This is the base of a 51 g quadcopter. It carries the motors on arms and everything else in the middle. Positions are from its centre, x right and y forward.

- Motors at (±35.5, ±25.2): three M1.4 screws on a 6.6 mm circle, one of them pointing outward at 42 degrees to x. Each shaft reaches 1.5 mm below the motor's face with a 3.2 mm clip on it, and must not stand out underneath.
- M2 screws from below: control board at (±18.03, 0) and (0, ±18.03), camera supports at (±9, 34.8), tail post at (0, -33.6).
- A buzzer at (0, -26.7) sounds downward.
- Power transistors above the middle need air.
- An antenna block hangs behind y -36.6.
- 30 N up or down at any motor must leave no lasting bend. Crashes may bend the plate but not shatter it.
- Keep it light. Wires lie along the top of the arms.
- 3,000 a year.

The 30 N load decides the arm. I use 7075-T6, 1.5 mm thick, which just hides the shaft ends. Each arm widens from 5 mm near the motor to 7 mm at 23 mm inboard. A pocket 2.8 mm wide and 1 mm deep runs along its underside, which saves weight and leaves the top flat for the wires. At 23 mm the moment is 690 N mm and the section modulus about 1.78 mm³, so the stress is 390 MPa against a yield of about 500.

More pockets of the same depth lighten the body. Two windows in the middle let air up to the transistors, and a 2.6 mm hole lets the buzzer out. The 3.6 mm holes at the motors clear the shaft clips.

The plate is routed in two set-ups: pockets from below, then turned over for holes and outline. The upper edges are chamfered 0.2 mm.

CAD program (CadQuery, mm):

```python
"""Bottom plate."""

import math
import cadquery as cq


def polar(radius, degrees):
    return radius * math.cos(math.radians(degrees)), radius * math.sin(math.radians(degrees))


MOTOR_X, MOTOR_Y = 35.5, 25.2
PLATE_T, PLATE_EDGE = 1.5, 0.2
M2_CLEAR = 2.1
CHEEK_SCREW_X = 9
CHEEK_FOOT_Y = 34.8
POST_Y = -33.6
STACK_PITCH = 25.5
STACK_HOLES = [polar(STACK_PITCH / math.sqrt(2), a) for a in (90, 180, 270, 0)]  # front, left, rear, right
FOOT_HOLES = [(-CHEEK_SCREW_X, CHEEK_FOOT_Y), (CHEEK_SCREW_X, CHEEK_FOOT_Y), (0, POST_Y)]
ARM_ANGLE = 42
ARM_PAD = [(-5.6, 2.5, 2), (-3.6, 4.9, 1), (-1.3, 5.8, 1), (1.4, 3.1, 2)]
FRONT_TIP, REAR_TIP, TIP_HALF, TIP_R = 8.4, 6.9, 1.9, 1
NOSE = [(0, 39.1, 1), (4.3, 37.3, 2), (7.8, 41, 1), (11.1, 39.8, 1), (12.5, 31.4, 1), (9.3, 28.8, 1.5), (9.3, 12.7, 2)]
ARM_ROOT, SIDE_NOTCH, SIDE_TAB = (12.6, 9.5, 2.5), (18.2, 4.5, 2), (22.6, 0, 2)
TAIL = [(8.5, -13.3, 2), (8.5, -20, 1), (5.8, -21.8, 1), (5.2, -28.5, 6), (3.2, -34.8, 1.5), (0, -36.6, 2)]
NOSE_WINDOW = [(1.7, 32.6, 0.8), (5.3, 30, 1), (5.7, 20.1, 0.8), (3.5, 21.8, 1), (3.2, 25.8, 1), (1.7, 27.5, 1)]
BELLY_WINDOW = [(1.5, 13, 1), (7, 7, 1.5), (7, -7, 1.5), (1.5, -13, 1), (1.5, -4, 2), (3, 0, 2), (1.5, 4, 2)]  # cooling for the bridges
CLIP_HOLE = 3.6  # room for the shaft's clip
BUZZER_Y, SOUND_HOLE = -26.7, 2.6
POCKET_DEPTH, POCKET_R = 1, 1.1  # pockets from below bring the aluminium plate nearer the weight of a carbon one
ARM_POCKET_W, ARM_POCKET_FROM, ARM_POCKET_TO = 2.8, 6.6, 23  # from the motor's axis
SIDE_POCKETS = [[(8.6, 6.8), (12.4, 6.8), (15.4, 3.4), (15.4, -3.4), (12.4, -6.8), (8.6, -6.8)], [(2.8, 19.6), (7.8, 19.6), (7.8, 13.6), (2.8, 13.6)],
                [(2.8, -13.6), (7, -13.6), (7, -19.2), (2.8, -19.2)]]
MIDDLE_POCKETS = [[(5.8, 36.3), (5.8, 33.2)], [(1.9, 25.2), (1.9, 20.8)], [(4.2, -21), (4.2, -24.2)], [(3.7, -28.8), (3.2, -31.4)]]
BOLT_CIRCLE = 6.6
M14_CLEAR = 1.5
MOTOR_BOLTS = [polar(BOLT_CIRCLE / 2, a) for a in (0, 120, 240)]
ROTORS = [("front left", -1, 1, 1), ("front right", 1, 1, -1), ("rear right", 1, -1, 1), ("rear left", -1, -1, -1)]


def outline(corners):
    """Lines through corners (x, y, radius), each rounded by its radius: a closed wire."""
    points = [cq.Vector(x, y, 0) for x, y, _ in corners]
    path = cq.Workplane("XY")
    for k, (point, (_, _, radius)) in enumerate(zip(points, corners)):
        back, on = (points[k - 1] - point).normalized(), (points[(k + 1) % len(points)] - point).normalized()
        half = back.getAngle(on) / 2
        start, end = (point + way * (radius / math.tan(half)) for way in (back, on))
        middle = point + (back + on).normalized() * (radius / math.sin(half) - radius)
        path = path.lineTo(start.x, start.y) if k else path.moveTo(start.x, start.y)
        path = path.threePointArc((middle.x, middle.y), (end.x, end.y))
    return path.close()


def flipped(corners):
    return [(-x, *rest) for x, *rest in reversed(corners)]


def symmetric(half):
    return outline(half + flipped([c for c in half if c[0]]))


def pair(corners):
    return [outline(corners), outline(flipped(corners))]


def motor_place(side, end):
    """On the arm, x pointing out along it."""
    return cq.Location((side * MOTOR_X, end * MOTOR_Y, 0), (0, 0, end * (90 - side * (90 - ARM_ANGLE))))


def at(place, x, y):
    return (place * cq.Location((x, y, 0))).toTuple()[0][:2]


def arm_pad(end, tip):
    edge = [*ARM_PAD, (tip - TIP_HALF, TIP_HALF, TIP_R)]
    corners = [*edge, (tip, 0, TIP_R), *((u, -v, r) for u, v, r in reversed(edge))]
    return [(*at(motor_place(1, end), u, v), r) for u, v, r in corners]


def bottom_outline():
    rear = lambda x, y, r: (x, -y, r)
    return symmetric([*NOSE, ARM_ROOT, *arm_pad(1, FRONT_TIP), SIDE_NOTCH, SIDE_TAB, rear(*SIDE_NOTCH), *arm_pad(-1, REAR_TIP), rear(*ARM_ROOT), *TAIL])


BOTTOM_HOLES = {M14_CLEAR: [at(motor_place(side, end), x, y) for _, side, end, _ in ROTORS for x, y in MOTOR_BOLTS],
                M2_CLEAR: STACK_HOLES + FOOT_HOLES, SOUND_HOLE: [(0, BUZZER_Y)], CLIP_HOLE: [(side * MOTOR_X, end * MOTOR_Y) for _, side, end, _ in ROTORS]}


def rounded(corners):
    return [(x, y, POCKET_R) for x, y in corners]


def bottom_windows():
    return pair(NOSE_WINDOW) + pair(BELLY_WINDOW)


def bottom_pockets():
    arms = [
        cq.Workplane(cq.Plane(motor_place(side, end)))
        .center(-(ARM_POCKET_FROM + ARM_POCKET_TO) / 2, 0)
        .slot2D(ARM_POCKET_TO - ARM_POCKET_FROM + ARM_POCKET_W, ARM_POCKET_W)
        for _, side, end, _ in ROTORS
    ]
    return [*arms, *(wire for corners in SIDE_POCKETS for wire in pair(rounded(corners))), *(symmetric(rounded(corners)) for corners in MIDDLE_POCKETS)]


def plate_blank(edge, windows):
    plate = edge.extrude(PLATE_T)
    for window in windows:
        plate = plate.cut(window.extrude(PLATE_T))
    return plate.faces(">Z").edges().chamfer(PLATE_EDGE)


plate = plate_blank(bottom_outline(), bottom_windows())
for pocket in bottom_pockets():
    plate = plate.cut(pocket.extrude(POCKET_DEPTH))
for d, places in BOTTOM_HOLES.items():
    plate = plate.cut(cq.Workplane("XY").pushPoints(places).circle(d / 2).extrude(PLATE_T))

result = plate
```
